This bracket closes the rear of a brushed motor against splashes, carries its tail bearing and holds its brushes; 1,200 a year. From its front face, with 90 degrees on top and the angles running anticlockwise as seen from behind, it takes an 80 mm tube's spigot (76 x 4.5) with a 2 mm pin at 235 on radius 35; a 22 x 7 bearing from 26.5, with a 1 mm spring washer behind; at 18.5, on 45, 135, 225 and 315, brush sleeves of 14 mm that shoulder at radius 32.5 under 16 mm caps, each with a 3 mm key 6.6 mm forward of its axis; and on top an M16 x 1.5 gland at 19 and an M3 earth screw at radius 19.5. Two M4 tie screws pass at 0 and 180 on radius 30.25; the rear face, at 34.5, takes an encoder (28 mm centring, M2.5 at 45 and 225, radius 26.5) and a cover (M3 at 135 and 315, radius 28), and live commutator bars end at 24.5.

A hollow with ribs, bosses and a flat would be slow to mill from bar, and 1,200 a year doesn't pay for a pressure die. I cast it in A356 in a gravity die. The outside grows from 80 to 82 mm toward the rear as draft.

The brush sleeves decide the inside. Their shoulder at radius 32.5 lies inside the wall's inner face, near 34, so there would be no metal to seat on. Four ribs, about 21 mm wide there, reach in to a radius of some 27 mm and carry the bored seats and key holes.

The 7.5 mm floor holds the bearing in a pocket 8 mm deep, room for bearing and washer. Around it the hub is faced off at 26.5, which keeps it 2 mm from the live bars.

Behind, a boss 2 mm high centres the encoder. On top a pad 31 mm wide is milled flat, because a gland can't seal on a curve. The tie screws' heads sit in counterbores 5 mm deep in the rear face, beneath the cover.

The model, in build123d:

```python
"""Brush bracket. The edges of both ends and of the pad are broken on the mill, and drawn square"""

import math
from build123d import *

SLIDE = 0.06
TOP = 90
CLEAR = {2.5: 2.9, 3: 3.4, 4: 4.5, 5: 5.5}
PITCH = {2.5: 0.45, 3: 0.5, 4: 0.7, 5: 0.8, 6: 1}
HEAD_BORE = {3: 6, 4: 7.5}  # counterbore for a socket head
MOTOR_D = 80
BRACKET_X = 177.5
BACK_X = 212
B608 = (8, 22, 7, 12.5)
CAVITY_D = 70
SPIGOT_D = 76
SPIGOT_L = 4.5
PIN_D, PIN_L, PIN_PCD, PIN_ANGLE = 2, 10, 70, 235  # a pin in each end of the yoke clocks the field to the brushes
TIE_PCD = 60.5
TIE_ANGLES = (0, 180)
TIE_X = 207
POLE_ANGLES = range(45, 360, 90)
WAVE_WASHER = 21.8, 15.8, 1
TAIL_BEARING_X = BACK_X - WAVE_WASHER[2] - B608[2]
BRACKET_L, BRACKET_D = BACK_X - BRACKET_X, 82
BRACKET_PAD, PAD_STOCK = (31, MOTOR_D / 2, 1.5), 1.3  # wide, high above the axis, radius of its edges and blends; the pad is milled flat, so that the gland seals
BRACKET_CAST_PAD = BRACKET_PAD[0], BRACKET_PAD[1] + PAD_STOCK, BRACKET_PAD[2]
BRACKET_DRAFT = (BRACKET_D - MOTOR_D) / 2
BRACKET_FLOOR, RIB_W, RIB_R, RIB_Z, RIB_CORNER, CAST_R = 27, 20, 27.8, 4, 2, 1.5  # the inside
BRACKET_RECESS = SPIGOT_L + 0.5
TIE_BOSS_D, TIE_BOSS_Z, TAIL_HUB_D, TAIL_HUB_Z, TAIL_BOSS_H, TAIL_BORE = 11, 23.5, 28, 25.4, 2, 16
TAIL_FACE_D, TAIL_FACE_Z = 32, TAIL_BEARING_X - BRACKET_X  # the hub is faced flush with its bearing, clear of the live commutator
EARTH_R = 19.5
BRUSH_X = 196
CAP_D = 16
CAP_R = 43
HOLDER_D = 14
HOLDER_R = 26
HOLDER_SEAT = 32.5
HOLDER_KEY, HOLDER_KEY_R = 3, 6.6  # a round key lays the brush's way along the shaft and takes the cap's torque
CAP_BORE = CAP_D + 0.4
COVER_PCD = 56
COVER_ANGLES = (135, 315)
LARGE_GLAND = (16, 19, 7.5)
MOTOR_GLAND = (196.5, BRACKET_PAD[1])
EAR_PCD = 53
EAR_ANGLES = (45, 225)
BRACKET_IN = [(SPIGOT_D, 0, 0.4), (SPIGOT_D, BRACKET_RECESS), (TAIL_FACE_D, BRACKET_RECESS), (TAIL_FACE_D, TAIL_FACE_Z), (B608[1], TAIL_FACE_Z, 0.3),
              (B608[1], BRACKET_L), (TAIL_BORE, BRACKET_L), (TAIL_BORE, BRACKET_L + TAIL_BOSS_H)]
BRACKET_BOSS = [(TAIL_HUB_D - SLIDE, BRACKET_L), (TAIL_HUB_D - SLIDE, BRACKET_L + TAIL_BOSS_H, 0.4)]
COVER_TAP = (7.8, 7)
EAR_TAP = (6.8, 6.1)
UP = (Align.CENTER, Align.CENTER, Align.MIN)


def polar(r, angle):
    return r * math.cos(math.radians(angle)), r * math.sin(math.radians(angle))


def bolt_circle(pcd, angles):
    return [polar(pcd / 2, a) for a in angles]


def half_section(outside, inside=None):
    """The sketch of a turned piece, with its chamfers and radii."""
    points = [*outside, *reversed(inside or [(0, outside[0][1]), (0, outside[-1][1])])]
    with BuildSketch(Plane.XZ) as sketch:
        Polygon(*[(d / 2, z) for d, z, *_ in points], align=None)
        for d, z, *edge in points:
            if edge and edge[0]:
                corner = sketch.vertices().sort_by_distance((d / 2, z))[0]
                chamfer(corner, edge[0]) if edge[0] > 0 else fillet(corner, -edge[0])
    return sketch.sketch


def bore_section(inside):
    """The sketch of a bore that is cut from the front, with the lead-in at its mouth."""
    d, z, *_ = inside[0]
    return half_section([(d + 3, z - 1), (d + 3, z), *inside])


def turned(outside, inside=None):
    with BuildPart() as part:
        revolve(half_section(outside, inside), Axis.Z)
    return part.part


def tapped(size, depths):
    """The room of a blind tapped hole that goes down from z = 0."""
    drilled, thread = depths
    core = size - PITCH[size]
    return turned([(0, -drilled - 0.18 * core), (core, -drilled), (core, -thread), (size, -thread), (size, 0)], [(0, 0)])


def face_at(z, way=1):
    return Location((0, 0, z), (0, 0, 0) if way > 0 else (0, 180, 0))


def spots(pcd, angles, z, way=1):
    """Places on a bolt circle, on a face that looks rearward (1) or forward (-1)."""
    return [Pos(*p) * face_at(z, way) for p in bolt_circle(pcd, angles)]


def outward(z, angle, r):
    """A place at radius r whose z points away from the axis."""
    return Rot(0, 0, angle) * Pos(r, 0, z) * Rot(0, 90, 0)


def gland_seat(flat, thread, depth):
    """The room of a gland's thread and of the flat round it, with the seat at z = 0."""
    return turned([(thread, -depth), (thread, 0), (flat, 0), (flat, 5)])


def padded(d, pad, grow, z):
    """A round outline with a flat pad on top, larger all round by grow."""
    with BuildSketch(Plane.XY.offset(z)) as sketch:
        Circle(d / 2 + grow)
        Rectangle(pad[0] + 2 * grow, pad[1] + grow, align=(Align.CENTER, Align.MIN))
        fillet([v for v in sketch.vertices() if v.Y > d / 4], pad[2])
    return sketch.sketch


def ribbed(d, ribs, width, reach, z, corner=1.5, tip=4):
    """A round room into which ribs of that width reach as far as the radius reach."""
    with BuildSketch(Plane.XY.offset(z)) as sketch:
        Circle(d / 2)
        with Locations(*[Rot(0, 0, a) * Pos(reach + d / 2, 0) for a in ribs]):
            RectangleRounded(d, width, min(width / 2 - 0.1, tip), mode=Mode.SUBTRACT)
        fillet([v for v in sketch.vertices() if abs(math.hypot(v.X, v.Y) - d / 2) < 0.01 and len(sketch.edges().filter_by(GeomType.LINE).filter_by(lambda e: e.distance_to(v) < 0.01))], corner)
    return sketch.sketch


def floor_boss(d, z):
    """A drafted boss that stands on the bracket's floor and reaches forward to z."""
    foot = d + 0.4 + 2.2 * CAST_R
    return turned([(d, z), (d + 0.4, BRACKET_FLOOR, -CAST_R), (foot, BRACKET_FLOOR), (foot, BRACKET_FLOOR + 1)])


def make_bracket_casting():
    """The casting's main shape, with the machining stock on its pad. The die must also give the rear boss, which is added below, and stock on both end faces."""
    with BuildPart() as bracket:
        loft([padded(MOTOR_D, BRACKET_CAST_PAD, 0, 0), padded(MOTOR_D, BRACKET_CAST_PAD, BRACKET_DRAFT, BRACKET_L)], ruled=True)
        Cone(CAVITY_D / 2 + 0.3, CAVITY_D / 2, RIB_Z, align=UP, mode=Mode.SUBTRACT)
        with BuildPart(mode=Mode.SUBTRACT) as core:
            loft([ribbed(CAVITY_D - 0.6, POLE_ANGLES, RIB_W, RIB_R, RIB_Z, RIB_CORNER, RIB_CORNER), ribbed(CAVITY_D - 2.2, POLE_ANGLES, RIB_W + 1.6, RIB_R - 0.8, BRACKET_FLOOR, RIB_CORNER, RIB_CORNER)], ruled=True)
            fillet(core.edges().group_by(Axis.Z)[-1], CAST_R)
        with Locations(*spots(TIE_PCD, TIE_ANGLES, 0)):
            add(floor_boss(TIE_BOSS_D, TIE_BOSS_Z))
        add(floor_boss(TAIL_HUB_D, TAIL_HUB_Z))
    return bracket.part


with BuildPart() as bracket:
    add(make_bracket_casting())
    revolve(half_section(BRACKET_BOSS), Axis.Z)
    revolve(bore_section(BRACKET_IN), Axis.Z, mode=Mode.SUBTRACT)
    with Locations(*[outward(BRUSH_X - BRACKET_X, a, CAP_R) for a in POLE_ANGLES]):
        CounterBoreHole(HOLDER_D / 2, CAP_BORE / 2, CAP_R - HOLDER_SEAT, CAP_R - HOLDER_R + 1)
        with Locations((HOLDER_KEY_R, 0)):
            Hole(HOLDER_KEY / 2, CAP_R - HOLDER_R + 1)
    with Locations(*spots(PIN_PCD, [PIN_ANGLE], BRACKET_RECESS)):
        Hole(PIN_D / 2 + 0.05, PIN_L / 2)
    with Locations(outward(MOTOR_GLAND[0] - BRACKET_X, TOP, MOTOR_GLAND[1])):
        add(gland_seat(2 * BRACKET_L, LARGE_GLAND[0], 10), mode=Mode.SUBTRACT)
    with Locations(*spots(TIE_PCD, TIE_ANGLES, BRACKET_L)):
        CounterBoreHole(CLEAR[4] / 2, HEAD_BORE[4] / 2, BACK_X - TIE_X, BRACKET_L - TIE_BOSS_Z + 1)
    with Locations(*spots(COVER_PCD, COVER_ANGLES, BRACKET_L)):
        add(tapped(3, COVER_TAP), mode=Mode.SUBTRACT)
    with Locations(*spots(EAR_PCD, EAR_ANGLES, BRACKET_L)):
        add(tapped(2.5, EAR_TAP), mode=Mode.SUBTRACT)
    with Locations((0, EARTH_R, BRACKET_L)):
        Hole(3 / 2, BRACKET_L - BRACKET_FLOOR + 1)

result = bracket.part
```
